- Joins a ball nut to the push rod inside a cylinder, and guides both. Datum: the nut's shoulder, z = 0, rod upward.
- Ball nut: body 32 mm across below z = 0; nose M26 × 1.5, 12 mm long. A 16 mm screw passes through.
- Rod: M24 × 1, its end face at z = 24 mm.
- Barrel: 40 mm bore with two keyways at ±y.
- To be carried: a guide band, 9.5 × 1.5 mm; two keys, 35.9 × 8.1 × 8.2 mm, their four corners rounded to 2.6 mm radius, their outer faces at 23.7 mm radius; a magnet, 4 × 12 mm, centred at x = 16.5, z = 33 mm.
- Grease arrives from +x at z = 20 mm and must reach the screw and both keys.
- The top face meets a stop at z = 40 mm.
- Thrust 2,730 N, torque up to 5.1 N m. The threads are tightened to 50 N m and must not loosen.

Nearly everything here is round about one axis, so I turn it from 6061-T6 and mill the pockets afterwards. It is 39 mm across and leaves 0.5 mm to the barrel, so only the band and the keys touch.

The band needs room that the 40 mm above the nut does not have. A skirt therefore reaches 14 mm down over the ball nut with a 32.4 mm bore, and the band lies in a groove round it. The wall under the band is 2.2 mm.

Key pockets, 36 × 8.15 mm, have their floors at 15.5 mm radius, 2.5 mm outside the nut's thread. Round that thread about 540 mm² remain, so the peak thrust gives 5 MPa.

A 3 mm hole at z = 20 mm leads grease to the screw, and a groove round the body takes it to the keys. Two M5 set-screw holes, one over each thread, lock the joint. Flats 36 mm apart take a spanner.

The part in FreeCAD (millimetres):

```python
"""Nut carrier. Its shoulder for the ball nut is at z = 0."""

import FreeCAD as App
import Part
from FreeCAD import Vector

FINE = 1  # pitch of all fine threads but the ball nut's
LEAD_IN = 0.5
NOSE_D = 26
NOSE_PITCH = 1.5
CARRIER_D, CARRIER_L, CARRIER_BORE = 39, 40, 19.5
SKIRT_L, SKIRT_BORE = 14, 32.4  # reaches down over the ball nut, and carries the guide band
CARRIER_AF, CARRIER_FLAT_L, CARRIER_FLAT_AT = 36, 14, 1  # spanner flats
NOSE_THREAD, NOSE_CORE_DEEP = 14.5, 17
ROD_SEAT_DEEP, ROD_SEAT_THREAD = 16, 14
BAND_ID = 36.8
BAND_W = 9.5
BAND_AT = -12
BAND_PLAY = 0.1
PUCK_H = 8.2
POCKET_L, POCKET_W, POCKET_R, POCKET_FLOOR = 36, 8.15, 2.5, 15.5
GREASE_AT = CARRIER_L / 2
GREASE_D = 3
GREASE_GROOVE_D = 36.8
LOCK_SCREW_D = 5
LOCK_SCREW_AT = (6.5, 33.5)
MAGNET_OUT = 16.5
MAGNET_HOLE_D = 4.1
MAGNET_HOLE_DEEP = 13
ROD_THREAD_D = 24
UP = Vector(0, 0, 1)
DOWN = Vector(0, 0, -1)


def sunk(diameter, depth, start, direction):
    """A flat-bottomed hole, from its start along the direction."""
    return Part.makeCylinder(diameter / 2, depth, start, direction)


def mouth(diameter, start, direction):
    """The lead-in of a bore, from its start along the direction."""
    return Part.makeCone(diameter / 2 + LEAD_IN, diameter / 2, LEAD_IN, start, direction)


CARRIER_GROOVES = [(BAND_ID, BAND_AT - BAND_PLAY, BAND_W + 2 * BAND_PLAY), (GREASE_GROOVE_D, GREASE_AT - GREASE_D / 2, GREASE_D)]  # across, from, wide


def spanner_flats(across, length, z):
    """The cutters of two flats that face along x, up from z."""
    return [Part.makeBox(across, 2 * across, length, Vector(x, -across, z)) for x in (across / 2, -1.5 * across)]


bottom = Vector(0, 0, -SKIRT_L)
shoulder = Vector(0, 0, 0)
top = Vector(0, 0, CARRIER_L)

carrier = Part.makeCylinder(CARRIER_D / 2, SKIRT_L + CARRIER_L, bottom)
carrier = carrier.makeChamfer(LEAD_IN, [e for e in carrier.Edges if isinstance(e.Curve, Part.Circle)])
for across, start, wide in CARRIER_GROOVES:
    ring = Part.makeCylinder(CARRIER_D, wide, Vector(0, 0, start))
    ring = ring.cut(Part.makeCylinder(across / 2, wide, Vector(0, 0, start)))
    carrier = carrier.cut(ring)

carrier = carrier.cut(sunk(CARRIER_BORE, SKIRT_L + CARRIER_L, bottom, UP))
carrier = carrier.cut(sunk(SKIRT_BORE, SKIRT_L, bottom, UP))
carrier = carrier.cut(mouth(SKIRT_BORE, bottom, UP))
carrier = carrier.cut(sunk(NOSE_D, NOSE_THREAD, shoulder, UP))
carrier = carrier.cut(sunk(NOSE_D - NOSE_PITCH, NOSE_CORE_DEEP, shoulder, UP))
carrier = carrier.cut(sunk(ROD_THREAD_D, ROD_SEAT_THREAD, top, DOWN))
carrier = carrier.cut(sunk(ROD_THREAD_D - FINE, ROD_SEAT_DEEP, top, DOWN))

pocket = Part.makeBox(POCKET_W, PUCK_H, POCKET_L, Vector(-POCKET_W / 2, POCKET_FLOOR, GREASE_AT - POCKET_L / 2))
pocket = pocket.makeFillet(POCKET_R, [e for e in pocket.Edges if e.BoundBox.YLength > PUCK_H / 2])
for angle in (0, 180):
    carrier = carrier.cut(pocket.rotated(Vector(0, 0, 0), UP, angle))

carrier = carrier.cut(sunk(MAGNET_HOLE_D, MAGNET_HOLE_DEEP, Vector(MAGNET_OUT, 0, CARRIER_L), DOWN))
carrier = carrier.cut(sunk(GREASE_D, CARRIER_D, Vector(0, 0, GREASE_AT), Vector(1, 0, 0)))
for flat in spanner_flats(CARRIER_AF, CARRIER_FLAT_L, CARRIER_FLAT_AT):
    carrier = carrier.cut(flat)
for z, size in zip(LOCK_SCREW_AT, (NOSE_D, ROD_THREAD_D)):
    carrier = carrier.cut(sunk(LOCK_SCREW_D, CARRIER_D / 2, Vector(1 - size / 2, 0, z), Vector(-1, 0, 0)))

result = carrier.removeSplitter()
Part.show(result)
```
